- Carries two M12 panel sockets under the head of a simulator leg, and closes the electronics' cover from below.
- Datum: the plane on which the sockets' hexagons seat, z = 0; y from the head's axis, front at −y.
- Sockets: axes at x ±12.5, y = −54, cables from below. Each has an M16 neck with a flat 7 mm from its axis, facing the head, and a 19 mm nut above. They must not turn.
- Wall behind: at y = −37.9, leaning 1° forward as it rises, with M3 threads at x ±24, z = 11. A resistor starts at z = 17.
- Cover's inside: front at y = −64.5, sides at x ±36.7, front corners cut off.
- A tugged lead pulls down with 100 N.
- Indoors; 8,000 a year.

The tug on a lead sets the material. At 15.3 mm from the wall, 100 N bends the plate with 1.53 N m. In 2 mm steel, 58 mm wide at the bend, that is 40 MPa. Galvanised DX51D takes this easily and needs no paint. At 8,000 a year it is pierced and blanked in a press, then bent.

The piece is an angle. Its shelf follows the cover's inside with a gap of 0.4 to 0.6 mm. Beside the flange, an opening of about 8 by 6 mm stays at each rear corner, too small for a finger. Its flange stands 16 mm high, 1 mm below the resistor, and has two 3.4 mm holes. The bend is 91° with a 2 mm inner radius, so the flange lies flat on the leaning wall.

Both socket holes are D-shaped, 16.2 mm across with a flat at 7.1 mm, which keeps the sockets from turning as their nuts are tightened.

Both socket holes stand at y = −53.2, 0.8 mm behind the brief's −54. A 19 mm nut reaches 11.0 mm from its axis at the corners, so at −54 one that stops with a corner forward would stand at y = −65.0, 0.5 mm into the cover's front. At −53.2 the corners clear the cover and the bend by about 0.3 mm each. No shape of the plate makes room for this nut at −54, so the lead engineer is asked to agree to the 0.8 mm.

The model, in OpenSCAD:

```openscad
// Socket plate. An angle that closes the cover from below; its underside lies on z = 0.

$fn = 96;
eps = 0.01;

DRAFT = 1;  // degrees; also the head's taper
LEAN = tan(DRAFT);
CLEAR_M3 = 3.4;  // ISO 273 medium
FLANGE_Z = 360.5;
CAP_Z = 455;
HEAD_W = 85;
HEAD_FRONT = -67;
SEAM_Y = -26;
SHOULDER_Y = -55;
FACET_W = 17;
COVER_WALL = 2.5;
HOUSING_FRONT = -39;
SOCKET_Z = 297;
SOCKET_Y = -53.2;  // the nuts' corners clear both the cover's front and the bend
SOCKET_X = 12.5;
SOCKET_M = 16;
SOCKET_FLAT = 7;  // a flat on the thread keeps each from turning in its hole
SOCKET_PLAY = 0.2;
PLATE_T = 2;
PLATE_BEND_R = 2;
PLATE_GAP = 0.4;
PLATE_FLANGE = [58, 16];
PLATE_SCREW_Z = 308;
TIE_BOLTS = [for (sx = [-1, 1], p = [[24, -33.5], [25, 35.5]]) [sx * p.x, p.y]];

// The arc of radius r that rounds corner p between its neighbours a and b.
function rounded(a, p, b, r) =
    let (
        u = (a - p) / norm(a - p),
        v = (b - p) / norm(b - p),
        half = acos(u * v) / 2,
        centre = p + (u + v) / norm(u + v) * r / sin(half),
        from = p + u * r / tan(half) - centre,
        start_angle = atan2(from.y, from.x),
        turn = -sign(cross(u, v)) * (180 - 2 * half),
        steps = ceil($fn * abs(turn) / 360)
    )
    [for (i = [0:steps])
        let (t = start_angle + turn * i / steps)
        centre + r * [cos(t), sin(t)]];

function xy(p) = [p.x, p.y];

// A closed outline; a third number rounds that corner.
module outline(points) {
    n = len(points);
    polygon([for (i = [0:n - 1])
        let (p = points[i])
        each len(p) == 3
            ? rounded(xy(points[(i + n - 1) % n]), xy(p), xy(points[(i + 1) % n]), p[2])
            : [p]]);
}

// The right half of an outline, and its mirror image.
function both_sides(points) = concat(points,
    [for (i = [len(points) - 1:-1:0])
        let (p = points[i])
        len(p) == 3 ? [-p.x, p.y, p[2]] : [-p.x, p.y]]);

function half_width(z) = HEAD_W / 2 - (CAP_Z - z) * LEAN;

// The front cover's outer flank, which leans in toward the front and toward the floor.
function side(y, z) = half_width(z) - (SEAM_Y - y) * LEAN;

FRONT_HOLES = [for (p = TIE_BOLTS) if (p.y < 0) p.x];  // into the tie bolts' bosses

// The y of the bearing housing's front wall at that height.
function housing_front(z) = HOUSING_FRONT + (FLANGE_Z - z) * LEAN;

PLATE_HEEL = housing_front(SOCKET_Z);  // where the plate's two outer faces would meet
PLATE_BEND = 90 + DRAFT;
PLATE_SETBACK = (PLATE_BEND_R + PLATE_T) * tan(PLATE_BEND / 2);
PLATE_SIDE = side(SHOULDER_Y, SOCKET_Z) - COVER_WALL - PLATE_GAP;
PLATE_SHELF = [
    [PLATE_SIDE - FACET_W + 1.6, HEAD_FRONT + COVER_WALL + PLATE_GAP, 2],
    [PLATE_SIDE, SHOULDER_Y + 1.6, 2],
    [PLATE_SIDE, PLATE_HEEL - PLATE_SETBACK - PLATE_T, 1],
    [PLATE_FLANGE[0] / 2, PLATE_HEEL - PLATE_SETBACK - PLATE_T, 0.8]
];

// The connector's threaded neck, with its flat toward the housing.
module socket_section(play = 0) {
    difference() {
        circle(d = SOCKET_M + play);
        translate([-SOCKET_M / 2, SOCKET_FLAT + play / 2])
            square(SOCKET_M);
    }
}

width = PLATE_FLANGE[0];
height = PLATE_FLANGE[1];
inner = PLATE_HEEL - PLATE_T / cos(DRAFT);
start = PLATE_HEEL - PLATE_SETBACK;

module shelf() {
    linear_extrude(PLATE_T)
        outline(both_sides(concat(PLATE_SHELF, [[width / 2, start - 0.5]])));
}

// The upright flange and its bend, which overlap the shelf's rear edge.
module flange() {
    rotate([90, 0, 90])
        linear_extrude(width, center = true)
            outline([
                [start - 1, 0],
                [PLATE_HEEL, 0, PLATE_BEND_R + PLATE_T],
                [PLATE_HEEL - height * LEAN, height],
                [inner - height * LEAN, height],
                [inner - PLATE_T * LEAN, PLATE_T, PLATE_BEND_R],
                [start - 1, PLATE_T]
            ]);
}

difference() {
    union() {
        shelf();
        flange();
    }
    for (sx = [-1, 1])
        translate([sx * SOCKET_X, SOCKET_Y, -eps])
            linear_extrude(PLATE_T + 2 * eps)
                socket_section(SOCKET_PLAY);
    for (x = FRONT_HOLES)
        translate([x, housing_front(PLATE_SCREW_Z), PLATE_SCREW_Z - SOCKET_Z])
            rotate([90 + DRAFT, 0, 0])
                cylinder(d = CLEAR_M3, h = 4 * PLATE_T, center = true);
}
```
